Between a 6002 bearing and the plate beside it there is a space of 24 mm on a fixed 15 mm shaft. Something has to fill it and pass an M8 screw's clamping force from the plate to the bearing's inner ring.

The inner ring's face is 20.4 mm across. The outer ring, which turns, begins at 21 mm and must not be touched. The shaft stands still, so the part doesn't move either. It has to slip over the shaft by hand. Six go into each machine, 360 a year. Surroundings are dry and dusty.

A plain tube does this. The bore is 15.1 mm, so it slips over the shaft, and the length is the given 24 mm. For the outside I take 18 mm, which rests on the inner ring only and stays 1.5 mm inside the turning one.

Nothing slides here, so 6061 bar will do. It is drilled, parted off and faced, and the ends have to be square or they would tilt the ring. The outer edges are broken 0.3 mm, which leaves an end face of 17.4 by 15.1 mm, or 59 mm². The bearing's own bore edge is rounded by at least 0.3 mm, so at most 17.4 by 15.6 mm of that touches the ring, or 47 mm². At about 240 MPa that yields near 11 kN. An M8 screw at its usual 25 N m pulls about 16 kN, so the tightening torque must be limited to 10 N m, which pulls about 6 kN, and the screws secured with thread lock. That is the price of the thin aluminium wall. In dry air it needs no coating.

CAD program (FreeCAD, mm):

```python
"""Sleeve."""

import FreeCAD as App
import Part
from FreeCAD import Vector

AXLE_D = 15
SLEEVE_D = 18
SLEEVE_L = 24


def bush(d, bore, length):
    """A plain spacer with broken edges."""
    body = Part.makeCylinder(d / 2, length)
    rims = [e for e in body.Edges if isinstance(e.Curve, Part.Circle)]
    body = body.makeChamfer(0.3, rims)
    return body.cut(Part.makeCylinder(bore / 2, length + 2, Vector(0, 0, -1)))


def make_sleeve():
    return bush(SLEEVE_D, AXLE_D + 0.1, SLEEVE_L)


result = make_sleeve()
Part.show(result)
```
